Behind the working run of a small sander's belt we need a firm backing, so that the belt stays flat when work is pressed on it. 3,000 a year.

Measure from the belt's back, at the middle of the backed length: x along the belt, depth square to it, and z forward from the wall's front face.
- The belt covers z = 9.5 to 39.5 mm. It mustn't rub while it runs free.
- Work lands up to 28 mm either side of the middle, with 30 N, even at the belt's outer edge.
- The wall takes two M4 screws at x = ±10, depth 11.5 mm.
- A 5 mm pin swings through the wall below. It comes closest at x = −19.9, depth 16.4 mm. The arm that carries it sweeps past at z = 2.5 mm.

Steel dust, abrasive and water from wet blades get everywhere here.

A folded angle does this in one piece: 2 mm stainless 304, laser-cut, bent once with a 2 mm inside radius, and tumbled. At 2 mm the leg also stays 0.5 mm behind the sweeping arm.

The face is 64 mm long, 4 mm past the work at each end, and reaches 42 mm from the wall, 2.5 mm beyond the belt. It lies 1 mm under the belt: clear when idle, touching under light pressure. The screw holes leave some play, so it is set parallel with a gauge.

The leg is 15.5 mm deep, with two 4.5 mm holes 10.5 mm below the face. A rectangular leg would meet the swinging pin, so its ends are cut away at 25° to the fold, which leaves about 0.9 mm.

With 30 N at the belt's outer edge, the section through the screw holes sees 30 x 38.5 / 23.8 = 49 MPa, a quarter of the steel's yield.

The model, in FreeCAD:

```python
"""Platen."""

import math

import FreeCAD as App
import Part
from FreeCAD import Vector

CLEAR_M4 = 4.5
SHEET = 2
CORNER_R = 3
PLATEN_L = 64
PLATEN_W = 42
PLATEN_LEG, PLATEN_TAPER, PLATEN_SCREW_DROP, PLATEN_SCREW_PITCH = 15.5, 65, 10.5, 20


def folded_leg(reach, width, t):
    """A flange with its bend. The origin is the outer corner, the flange runs out along -Y, the wall down along -Z."""
    x = -width / 2
    s = math.sqrt(0.5)

    def point(y, z):
        return Vector(x, y, z)

    def bend(start, r, end):
        middle = point(-2 * t + r * s, -2 * t + r * s)
        return Part.Arc(start, middle, end).toShape()

    profile = Part.Wire([
        bend(point(0, -2 * t), 2 * t, point(-2 * t, 0)),
        Part.makeLine(point(-2 * t, 0), point(-reach, 0)),
        Part.makeLine(point(-reach, 0), point(-reach, -t)),
        Part.makeLine(point(-reach, -t), point(-2 * t, -t)),
        bend(point(-2 * t, -t), t, point(-t, -2 * t)),
        Part.makeLine(point(-t, -2 * t), point(-t, -3 * t)),
        Part.makeLine(point(-t, -3 * t), point(0, -3 * t)),
        Part.makeLine(point(0, -3 * t), point(0, -2 * t)),
    ])
    flange = Part.Face(profile).extrude(Vector(width, 0, 0))
    corners = [
        e for e in flange.Edges
        if abs(e.CenterOfMass.y + reach) < 1e-6 and abs(e.tangentAt(e.FirstParameter).z) > 0.99
    ]
    return flange.makeFillet(CORNER_R, corners)


def platen_leg():
    top = PLATEN_L / 2
    bottom = top - (PLATEN_LEG - 3 * SHEET) * math.tan(math.radians(PLATEN_TAPER))
    outline = Part.makePolygon([
        Vector(-top, 0, -3 * SHEET),
        Vector(-bottom, 0, -PLATEN_LEG),
        Vector(bottom, 0, -PLATEN_LEG),
        Vector(top, 0, -3 * SHEET),
        Vector(-top, 0, -3 * SHEET),
    ])
    leg = Part.Face(outline).extrude(Vector(0, -SHEET, 0))
    corners = [
        e for e in leg.Edges
        if abs(e.CenterOfMass.z + PLATEN_LEG) < 1e-6 and abs(e.tangentAt(e.FirstParameter).y) > 0.99
    ]
    leg = leg.makeFillet(CORNER_R, corners)
    for x in (-PLATEN_SCREW_PITCH / 2, PLATEN_SCREW_PITCH / 2):
        leg = leg.cut(
            Part.makeCylinder(CLEAR_M4 / 2, 3 * SHEET, Vector(x, SHEET, -PLATEN_SCREW_DROP), Vector(0, -1, 0))
        )
    return leg


platen = platen_leg().fuse(folded_leg(PLATEN_W, PLATEN_L, SHEET)).removeSplitter()

result = platen
Part.show(result)
```
